Inside a sealed pipe crawler, two gearmotors lie side by side and drive bevel pinions. This part holds both motors and a bearing for each pinion. Datum: midway between the motor axes, on the motors' front faces; x forward, y across, z up.

- Motors: axes at y = ±14.2 mm. Each has a 16 mm boss, 2 mm high, and four M3 threads on a 22 mm circle at 45°.
- Needle bearings: 14 mm outside, 10 mm long, from x = 2.3 mm.
- Hull: a slot from z = −16 to 16 mm, free to y = ±28 mm. Its roof has 4.5 mm holes at y = 0 and ±14.2 mm and 5 mm dowel holes at ±7.1 mm, all at x = 6.25 mm. Dowels reach 4 mm down, and are drawn out upward by their M3 threads before the block can slide.
- Tooth force: 370 N per pinion at x = 16 mm.
- The motors must come out sideways as one unit.
- 300 a year.

One block that carries both motors and both bearings keeps each pinion in line with its motor, whatever the hull's tolerances. It is milled from aluminium plate on three sides.

The thickness is 12.5 mm: 2.3 mm for the motor's boss, 10 mm for the needle bearing, and 0.2 mm so that the bearing stays below the front face. The bearing seats are 13.97 mm, a press fit. They take the tooth force close to the pinion, but do not free the motor's shaft of it: the force acts 8.7 mm ahead of the bearing's middle, and this moment of 3.2 N m is left to the shaft and the motor's own bearings. The motor's permitted shaft load must cover it.

Eight countersunk M3 holes from the front leave the face free for the gears. The top has three M4 threads and two 5 mm dowel holes. The dowels place the block, and the screws draw it against the roof.

It measures 55 × 31.8 mm, so it slides through the slot with 0.2 mm below. The outer M4 holes stop 0.9 mm above the bearing seats. Their bottoms must be milled flat, as the 1 mm point of a tapping drill would break through.

CAD program (build123d, mm):

```python
"""Motor bulkhead. The brief's datum lies at (-29, 0, 45) here."""

import math
from build123d import *

AXLE_Z = 45
GEAR_ROOM_Y = 28
WINDOW_HALF = 16
DOWEL_DEEP = 4.5
PULL_DOWEL = (5, 10, 3, 6)  # DIN 7979 D, and its thread: an M3 screw draws it out, and frees the motors
MOTOR_Y = 14.2
MOTOR_X = -29
MOTOR_PCD = 22
MOTOR_BOSS = 16
BULKHEAD_T = 12.5
NEEDLE_SEAT = 13.97
NEEDLE_X = -26.7


def sin(a):
    return math.sin(math.radians(a))


def cos(a):
    return math.cos(math.radians(a))


def tan(a):
    return math.tan(math.radians(a))


def polar(r, a):
    return r * cos(a), r * sin(a)


def circle_of(pcd, count, first=0):
    return [polar(pcd / 2, first + 360 * k / count) for k in range(count)]


HIGH = (Align.CENTER, Align.CENTER, Align.MAX)
CUT = Mode.SUBTRACT
UP = (0, 0, 1)
AHEAD = (1, 0, 0)
ASTERN = (-1, 0, 0)
CLEAR = {1.6: 1.8, 2: 2.2, 2.5: 2.7, 3: 3.4, 4: 4.5, 5: 5.5, 6: 6.6, 8: 9}
PLAY = 0.05  # clearance, added to the bore for the motor's boss


def path(points, closed=False):
    """Edges through the points. (point, r) rounds that corner; [point] is a point on an arc between its neighbours."""
    spots = [Vector(*p[0]) if isinstance(p[0], (tuple, Vector)) else Vector(*p) for p in points]
    stations = []
    for k, (p, at) in enumerate(zip(points, spots)):
        if isinstance(p, list):
            stations.append((at, True))
        elif isinstance(p, tuple) and isinstance(p[0], (tuple, Vector)) and p[1]:
            back, on = (spots[k - 1] - at).normalized(), (spots[(k + 1) % len(spots)] - at).normalized()
            half = back.get_angle(on) / 2
            stations += [(at + back * (p[1] / tan(half)), False), (at + (back + on).normalized() * (p[1] / sin(half) - p[1]), True), (at + on * (p[1] / tan(half)), False)]
        else:
            stations.append((at, False))
    stations += stations[:1] * closed
    edges = []
    for k, (at, on_arc) in enumerate(stations[1:], 1):
        if on_arc:
            edges.append(Edge.make_three_point_arc(stations[k - 1][0], at, stations[k + 1][0]))
        elif not stations[k - 1][1] and (at - stations[k - 1][0]).length > 1e-6:
            edges.append(Edge.make_line(stations[k - 1][0], at))
    return edges


def outline(points, plane=Plane.XY):
    """A face through (x, y) points; (x, y, r) is a rounded corner, [x, y] a point on an arc."""
    face = Face(Wire(path([[tuple(p)] if isinstance(p, list) else (p[:2], p[2]) if len(p) > 2 else p for p in points], closed=True)))
    return plane * (face if face.normal_at().Z > 0 else -face)


def rectangle(x0, x1, y0, y1, r=0, plane=Plane.XY):
    return outline([(x0, y0, r), (x1, y0, r), (x1, y1, r), (x0, y1, r)], plane)


def block(x0, x1, y0, y1, z0, z1, r=0, mode=Mode.ADD):
    extrude(rectangle(*sorted((x0, x1)), *sorted((y0, y1)), r, Plane.XY.offset(min(z0, z1))), abs(z1 - z0), mode=mode)


def holes(spots, facing, d, depth, mode=CUT):
    """Holes from the spots inward, in a face that looks along `facing`."""
    with Locations(*[Plane(at, z_dir=facing) for at in spots]):
        Cylinder(d / 2, depth, align=HIGH, mode=mode)


def countersunk(spots, facing, size, depth):
    """Clearance holes for ISO 10642 screws."""
    holes(spots, facing, CLEAR[size], depth)
    with Locations(*[Plane(at, z_dir=facing).offset(0.5) for at in spots]):
        Cone(0, 1.12 * size + 0.5, 1.12 * size + 0.5, align=HIGH, mode=CUT)


def at_z(spots, z):
    return [(x, y, z) for x, y in spots]


BULKHEAD_SCREWS = [(MOTOR_X + BULKHEAD_T / 2, k * MOTOR_Y) for k in (-1, 0, 1)]
BULKHEAD_DOWELS = [(MOTOR_X + BULKHEAD_T / 2, s * MOTOR_Y / 2) for s in (-1, 1)]


def motor_spots(x, sides=(1, -1)):
    return [(x, s * MOTOR_Y + y, AXLE_Z + z) for s in sides for y, z in circle_of(MOTOR_PCD, 4, 45)]


face, top = MOTOR_X + BULKHEAD_T, AXLE_Z + WINDOW_HALF
with BuildPart() as bulkhead:
    block(MOTOR_X, face, 0.5 - GEAR_ROOM_Y, GEAR_ROOM_Y - 0.5, AXLE_Z - WINDOW_HALF + 0.2, top)
    holes([(face, s * MOTOR_Y, AXLE_Z) for s in (-1, 1)], AHEAD, NEEDLE_SEAT, BULKHEAD_T)
    holes([(MOTOR_X, s * MOTOR_Y, AXLE_Z) for s in (-1, 1)], ASTERN, MOTOR_BOSS + PLAY, NEEDLE_X - MOTOR_X)
    countersunk(motor_spots(face), AHEAD, 3, BULKHEAD_T)
    holes(at_z(BULKHEAD_SCREWS, top), UP, 4, 8.1)
    holes(at_z(BULKHEAD_DOWELS, top), UP, PULL_DOWEL[0] + 0.02, DOWEL_DEEP)

result = bulkhead.part
```
